A drone's hollow arm is moulded in PA6-GF30 with its underside open, and three motor wires lie inside. This piece closes it for good. Distances run from the hinge axis.

- The arm's rim lies 1.1 mm above the finished underside.
- Outline: a 13 mm round at the axis, then 10.6 mm wide, 10.8 at 85, 11 at 89, 12 at 103, 13.6 at 108, 14.8 at 110.3 and 16.8 at its end, 113.7.
- The underside is level to 85, rises 3.2 mm by 89, and is level again.
- The channel inside is 8.2 mm wide at 16 and 8.4 at 85.
- A 3.2 mm rivet passes on the axis. A thrust washer, 5.5 mm across and 0.25 thick, must lie sunk in the underside.
- Port and starboard arms are mirror images; 100,000 covers a year serve both.

Since the joint is permanent and the arm is PA6-GF30, the cover is moulded in the same material and welded on: like melts into like, and no screws take up room in a 10.6 mm arm.

It is a strip 1.1 mm thick that follows the arm's outline and its 3.2 mm step, on whose slope it thins to 0.86 mm. Its lower edges are rounded to 0.9 mm.

The arm's rim is flat, and an ultrasonic weld doesn't take reliably between two flat faces of PA6-GF30. So the cover has a pointed ridge that melts first: 0.5 mm high and 0.6 wide at its foot, along each side from 5 to 113 mm, with its crest 0.6 mm in from the edge, over the middle of the 1.2 mm rim.

Something must hold it in line while it is welded. Two lips, 0.9 mm thick, run inside the channel from 18 to 83 mm and stand about 1.1 mm above the inner face. Their outer faces are 7.8 mm apart, which leaves 0.2 to 0.3 mm a side in the channel. That is too loose for the hinge: the arm's bore and the cover's hole are both 3.3 mm, so the 3.2 mm rivet passes only if they lie within 0.1 mm of each other. A 3.25 mm pin in the welding fixture, through both, must line them up.

At the hinge, a 3.3 mm hole passes the rivet, and a recess 5.8 mm across and 0.25 deep takes the washer flush.

The shape is symmetric about the arm's centre line, so one cover fits both hands.

CAD program (CadQuery, mm):

```python
"""Rear arm cover. The hinge axis is z, and x runs toward the motor; the underside at the hinge lies at z = 32.3."""

import math
import cadquery as cq

SIDES = (-1, 1)  # of the arm's centre line
REAR_PIVOT, REAR_ROTOR = (48.5, 40), (109.5, 146.5)
REAR_ROOT = 32.3
BARREL = 13
RIVET = 3.2
RIVET_HEAD = 5
THRUST_SHIM = 0.25
RIDGE, RIDGE_FOOT, RIDGE_IN = 0.5, 0.6, 0.6  # the weld's ridges: height, width at the foot, and from the cover's edge to the crest
ARM_HALF, ARM_FLOOR = 5.3, 1.1
REAR_ARM = math.dist(REAR_PIVOT, REAR_ROTOR)
# x, half width, underside
REAR_ROWS = [(0, ARM_HALF, REAR_ROOT), (12, ARM_HALF, REAR_ROOT), (16, ARM_HALF, REAR_ROOT), (85, 5.4, REAR_ROOT), (89, 5.5, 35.5),
             (103, 6, 35.5), (108, 6.8, 35.5), (REAR_ARM - 12.4, 7.4, 35.5), (REAR_ARM - 9, 8.4, 35.5)]


def cover_section(x, half, foot):
    """The cover's cross-section at x, with its lower corners rounded."""
    radius, inset = 0.9, 0.05
    rim, corner = foot + ARM_FLOOR, half - inset
    lean = math.atan(inset / ARM_FLOOR)
    run = radius / math.tan((math.pi / 2 + lean) / 2)  # from the sharp corner to the arc's ends
    side, up = corner + run * math.sin(lean), foot + run * math.cos(lean)
    return (
        cq.Workplane("YZ", origin=(x, 0, 0))
        .moveTo(half, rim)
        .lineTo(side, up)
        .tangentArcPoint((corner - run, foot), relative=False)
        .lineTo(run - corner, foot)
        .tangentArcPoint((-side, up), relative=False)
        .lineTo(-half, rim)
        .close()
        .val()
    )


def weld_ridge(rows, side):
    """A pointed ridge along one side of the cover, under the middle of the arm's rim: it melts first."""
    last = tuple(a + (b - a) * 0.8 for a, b in zip(*rows[-2:]))  # just short of the cover's end
    sunk = 0.2  # its foot is buried in the cover
    spread = RIDGE_FOOT / 2 * (1 + sunk / RIDGE)
    sections = []
    for x, half, foot in [(5, *rows[0][1:]), *rows[1:-1], last]:
        crest, rim = (half - RIDGE_IN) * side, foot + ARM_FLOOR
        sections.append(
            cq.Workplane("YZ", origin=(x, 0, 0))
            .polyline([(crest - spread, rim - sunk), (crest, rim + RIDGE), (crest + spread, rim - sunk)])
            .close()
            .val()
        )
    return cq.Workplane(obj=cq.Solid.makeLoft(sections, True))


cover = cq.Workplane(obj=cq.Solid.makeLoft([cover_section(*row) for row in REAR_ROWS], True))

barrel_end = BARREL / 2 - ARM_FLOOR * math.tan(math.radians(0.6))
barrel = cq.Solid.makeCone(barrel_end, BARREL / 2, ARM_FLOOR, cq.Vector(0, 0, REAR_ROOT), cq.Vector(0, 0, 1))
cover = cover.union(cq.Workplane(obj=barrel))

# lips that set it in the channel
(x0, _, foot0), (x1, _, foot1) = REAR_ROWS[2:4]
lip = (
    cq.Workplane("XZ")
    .workplane(offset=3)
    .polyline([(x0 + 2, foot0 + 0.6), (x1 - 2, foot1 + 0.5), (x1 - 2.1, foot1 + 2.1), (x0 + 2.1, foot0 + 2.2)])
    .close()
    .extrude(0.9)
)
cover = cover.union(lip).union(lip.mirror("XZ"))

for side in SIDES:
    cover = cover.union(weld_ridge(REAR_ROWS, side))

# the rivet's hole and the recess for its head
below = cq.Workplane("XY", origin=(0, 0, REAR_ROOT - 1))
cover = cover.cut(below.circle((RIVET + 0.1) / 2).extrude(3))
cover = cover.cut(below.circle((RIVET_HEAD + 0.8) / 2).extrude(1 + THRUST_SHIM))

result = cover
```
